The jaw grips the end of a toothed belt in a gantry carriage. Six go into each robot, which makes 1,800 a year.

The belt is AT5, 16 mm wide, teeth down: 5 mm pitch, teeth 1.2 mm high, 2.5 mm wide at the tip, with 25° flanks. It pulls along its length with up to 379 N, and one tooth carries about 56.5 N. A pad above presses it down with 1 kN.

The jaw lies in an aluminium sleeve 31 mm long, in a window 17.3 mm wide. The window's floor is 6 mm below the belt's land, the surface between its teeth, and is 2.5 mm thick. The belt leaves at the sleeve's outer end. The pull must go into the sleeve itself, not into a screw. An M3 x 6 countersunk screw comes up through the floor, 13 mm from the inner end, only to keep the jaw in place.

379 N at 56.5 N a tooth needs seven teeth, which hold about 395 N. The margin is thin, but the pad's friction adds to it.

The profile is the same across the belt, so the jaw is an aluminium 6063-T6 extrusion with the teeth in its section, sawn into 16.5 mm pieces. No tooth has to be cut.

The grooves are 0.1 mm wider than the belt's teeth on each side. The jaw's top lies 0.1 mm below the belt's land, so the teeth seat on the groove floors and the pad's force goes through them. The first groove is open at the inner end; only its outer flank, which takes the pull, is needed.

The jaw is 33 mm long. Its first 2 mm form a head that reaches 2.5 mm lower and hooks behind the sleeve's floor. There the pull bears on 2.5 × 16.5 mm, about 9 MPa. An M3 thread from below takes the retaining screw.

The model, in FreeCAD:

```python
"""Clamp jaw. x runs outward along the belt, with the sleeve's inner end at x = 7; y is up, with the belt's land at y = 32.04;
z runs across the belt from its middle."""

from math import pi, radians, tan
import FreeCAD as App
import Part
from FreeCAD import Vector

PITCH = 5
TEETH = 14
TOOTH_H = 1.2
TOOTH_TIP = 2.5
FLANK = 25
CORD_DEPTH = 0.6
PITCH_R = PITCH * TEETH / (2 * pi)
PULLEY_R = PITCH_R - CORD_DEPTH
SHAFT_H = 21.5
BELT_LAND = SHAFT_H + PULLEY_R                  # the upper strand, between its teeth
SLEEVE_FROM = 7
SLEEVE_LOW = 23.5
SLEEVE_FLOOR = 2.5
JAW_W, JAW_L, JAW_HEAD, JAW_TEETH, JAW_SCREW_Y, JAW_PLAY = 16.5, 33, 2, 7, 20, 0.1


def polygon(points):
    """A flat face through the points, at z = 0."""
    corners = [Vector(x, y, 0) for x, y in points]
    return Part.Face(Part.makePolygon(corners + corners[:1]))


def tooth(play=0.0):
    """A belt tooth that hangs from its land at y = 0, grown by the play."""
    tip, slope = TOOTH_TIP / 2 + play, tan(radians(FLANK))
    root = tip + (TOOTH_H + 0.5) * slope
    return [(-root, 0.5), (-tip, -TOOTH_H - play), (tip, -TOOTH_H - play), (root, 0.5)]


def jaw_section():
    """x along the belt, y up. The belt's teeth seat on the floors of the grooves, and the head bears on the sleeve's inner end."""
    floor, top, start, end = SLEEVE_LOW + SLEEVE_FLOOR, BELT_LAND - JAW_PLAY, SLEEVE_FROM - JAW_HEAD, SLEEVE_FROM - JAW_HEAD + JAW_L
    section = polygon([(start, top), (start, SLEEVE_LOW), (SLEEVE_FROM, SLEEVE_LOW), (SLEEVE_FROM, floor), (end, floor), (end, top)])
    groove = polygon(tooth(JAW_PLAY))
    grooves = [groove.translated(Vector((k + 1) * PITCH, BELT_LAND + JAW_PLAY, 0)) for k in range(JAW_TEETH)]
    return section.cut(grooves).Faces[0]


jaw = jaw_section().translated(Vector(0, 0, -JAW_W / 2)).extrude(Vector(0, 0, JAW_W))
screw_hole = Part.makeCylinder(3 / 2, BELT_LAND - SLEEVE_LOW, Vector(JAW_SCREW_Y, SLEEVE_LOW, 0), Vector(0, 1, 0))

result = jaw.cut(screw_hole)
Part.show(result)
```
